This gear passes torque from a small motor's sun to a fixed ring. Three share the load in each joint, and 6,000 are needed a year.
- Centre distance to both mates: 9 mm. Module 0.3, pressure angle 20°.
- Sun: 12 teeth, profile shift +0.3. Ring: 108 teeth, shift -0.3. Both are thinned by 0.007 mm; this gear may add no more.
- It runs on a ball bearing, 10 mm outside and 3 mm wide, whose outer race turns with it.
- From the front carrier face, the bearing lies at 0.65 to 3.65 mm and the rear carrier face at 4.4 mm.
- Washers of 5.8 mm outside stand on both sides of the bearing's inner race.
- Load: 46 N at each mesh at peak, up to 58 N with uneven sharing, on alternate flanks of each tooth.
- Greased for life, indoors.

A 9 mm centre distance at module 0.3 leaves 60 - 12 = 48 teeth. The shift is -0.3, opposite to the sun's, which keeps the distance standard.

Contact against the small sun reaches about 475 x √(58 / (3.6 x 4) x 1.25) = 1,070 MPa, too much for soft steel. The gear is 16MnCr5, turned, hobbed and case-hardened. Its bearing seat is then ground with the gear held on its pitch circle, which removes the run-out left by the quench.

The gear is 4 mm wide and runs 0.2 mm clear of the carrier on each side. The 9.99 mm seat grips the bearing lightly and leaves 1.7 mm of steel under the tooth roots. At the front, a 0.45 mm lip stops the outer race; its 8.5 mm bore stays well clear of the washer. The teeth are thinned by 0.007 mm, which is all that the play allows.

The part in FreeCAD (millimetres):

```python
"""Planet. z = 0 is the gear's rear face and the front is toward +z; the front carrier face lies at z = 4.2."""

from math import acos, cos, degrees, pi, radians, sin, tan
import FreeCAD as App
import Part
from FreeCAD import Vector

LEAD = 0.3  # lead-in of seats and spigots
SEAT_TIGHT = 0.01  # of a seat on an outer race, which is held to JS6
HOLE_BREAK = 0.2
PLANET_BEARING = (4, 10, 3)  # MR104: 270 N static, for 93 N at peak torque and 116 on the planet that takes most
MODULE, PRESSURE_ANGLE = 0.3, 20  # of all gears
PLANET_TEETH = 48
SUN_SHIFT = 0.3
GEAR_W = 4
GEAR_THINNING = 0.007
PLANET_LIP, PLANET_LIP_BORE = 0.45, 8.5


def polar(radius, angle):
    return Vector(radius * cos(radians(angle)), radius * sin(radians(angle)), 0)


def section(*corners):
    """The half section of a turned piece as (radius, z), from corners (diameter, z) or (diameter, z, chamfer)."""
    plain = [Vector(corner[0] / 2, corner[1], 0) for corner in corners]
    points = []
    for k, (corner, at) in enumerate(zip(corners, plain)):
        sides = (plain[k - 1], plain[(k + 1) % len(plain)])
        points += [at + (side - at).normalize() * corner[2] for side in sides] if len(corner) > 2 else [at]
    return [(round(point.x, 4), round(point.y, 4)) for point in points]


def upright(points):
    corners = [Vector(x, 0, z) for x, z in points]
    return Part.Face(Part.makePolygon(corners + corners[:1]))


def tip_d(teeth, shift):
    return MODULE * (teeth + 2 + 2 * shift)


def flank(teeth, shift, thinning, radius):
    """Half the angle that an involute tooth fills at a radius."""
    alpha = radians(PRESSURE_ANGLE)
    roll = acos(min(MODULE * teeth / 2 * cos(alpha) / radius, 1))
    return degrees((pi / 2 + 2 * shift * tan(alpha) - thinning / MODULE) / teeth + tan(alpha) - alpha - tan(roll) + roll)


def tooth_gaps(teeth, shift, thinning):
    """What a hob takes from a blank; a tooth stands on x."""
    root, tip = MODULE * (teeth / 2 - 1.25 + shift), tip_d(teeth, shift) / 2 + 0.02
    base = max(MODULE * teeth / 2 * cos(radians(PRESSURE_ANGLE)), root + 0.05)
    one = [polar(r, flank(teeth, shift, thinning, r)) for r in (root, base, (base + tip) / 2, tip)]
    other = [polar(r, 360 / teeth - flank(teeth, shift, thinning, r)) for r in (root, base, (base + tip) / 2, tip)]
    top = polar(tip + 0.3, 180 / teeth)
    gap = Part.Face(Part.Wire([
        Part.LineSegment(one[1], one[0]).toShape(),
        Part.LineSegment(one[0], other[0]).toShape(),
        Part.LineSegment(other[0], other[1]).toShape(),
        Part.Arc(*other[1:]).toShape(),
        Part.LineSegment(other[3], top).toShape(),
        Part.LineSegment(top, one[3]).toShape(),
        Part.Arc(one[3], one[2], one[1]).toShape(),
    ]))
    return [gap.rotated(Vector(0, 0, 0), Vector(0, 0, 1), k * 360 / teeth) for k in range(teeth)]


PLANET = section(
    (PLANET_LIP_BORE, GEAR_W), (tip_d(PLANET_TEETH, -SUN_SHIFT), GEAR_W, HOLE_BREAK), (tip_d(PLANET_TEETH, -SUN_SHIFT), 0, HOLE_BREAK), (PLANET_BEARING[1] - SEAT_TIGHT, 0, LEAD),
    (PLANET_BEARING[1] - SEAT_TIGHT, GEAR_W - PLANET_LIP), (PLANET_LIP_BORE, GEAR_W - PLANET_LIP))

planet = upright(PLANET).revolve(Vector(0, 0, 0), Vector(0, 0, 1), 360)
planet.rotate(Vector(0, 0, 0), Vector(0, 0, 1), 180 / PLANET_TEETH)  # the seam falls in a gap, so no tooth is split
planet = planet.cut([gap.extrude(Vector(0, 0, GEAR_W)) for gap in tooth_gaps(PLANET_TEETH, -SUN_SHIFT, GEAR_THINNING)])

result = planet
Part.show(result)
```
